- Four of these line up the front edge of a roof pane on a suction gripper; eight a year.
- Each sits on the front face of an aluminium bar, 15 high. Datum: the middle of that face, with two M6 threads 16 apart on its middle line.
- The pane's edge lies in the plane of that face. Its outer side rests on the suction cups, 46.5 above the datum; the edge is up to 8 thick.
- Clamps push the pane against the stops, up to 350 N on one.
- The pane may arrive up to 1.5 mm out of place and must slide in.
- When the glass is set, the stops dip into the open windscreen aperture, and should reach past the cups as little as possible.
- Bare glass edge: no scratches, no chips.

Glass edges chip on metal, so the stop is acetal, milled from a block: 40 wide, 25 thick, 62 high.

It ends 52.5 above the datum, 6 beyond the cups. The lower 3 mm of that is the straight face that locates the pane; the upper 3 mm leans back by 30°, a lead-in that catches an edge 1.7 mm out of place.

The push tips the block away from the bar, so it bends most at the screws, about 48 mm below the push: 350 N × 48 mm = 17 N m. The two 6.6 mm holes leave 26.8 mm of its width there. With 26.8 × 25² / 6 = 2790 mm³ that bends the block by only 6 MPa. The screws have the harder job, since the block pries on the bar's lower edge: 350 × 56 / 7.5 = 2.6 kN, or 1.3 kN on each M6. Washers spread it on the plastic. The block reaches 2 mm below the bar, so the bar's whole face backs it.

The model, in CadQuery:

```python
"""End stop."""

import math
import cadquery as cq

CLEAR = {4: 4.5, 5: 5.5, 6: 6.6, 8: 9, 10: 11, 12: 13.5, 16: 17.5}  # ISO 273 medium
BAR_T = 15
END_STOP_SIZE = (40, 25, 62)
GUIDE_BOLTS = (-8, 8)
GUIDE_FOOT = 2
END_STOP_LEAD = (3, 30)  # height and angle of the lead-in

size = END_STOP_SIZE
lead = END_STOP_LEAD

width, thickness, height = size
low = -BAR_T / 2 - GUIDE_FOOT
top = [(0, low + height - lead[0]), (-lead[0] * math.tan(math.radians(lead[1])), low + height)]

block = (
    cq.Workplane("YZ")
    .polyline([(-thickness, low), (0, low), *top, (-thickness, low + height)])
    .close()
    .extrude(width / 2, both=True)
    .edges("|X")
    .fillet(1)
)
holes = (
    cq.Workplane("XZ")
    .pushPoints([(x, 0) for x in GUIDE_BOLTS])
    .circle(CLEAR[6] / 2)
    .extrude(thickness)
)

result = block.cut(holes)
```
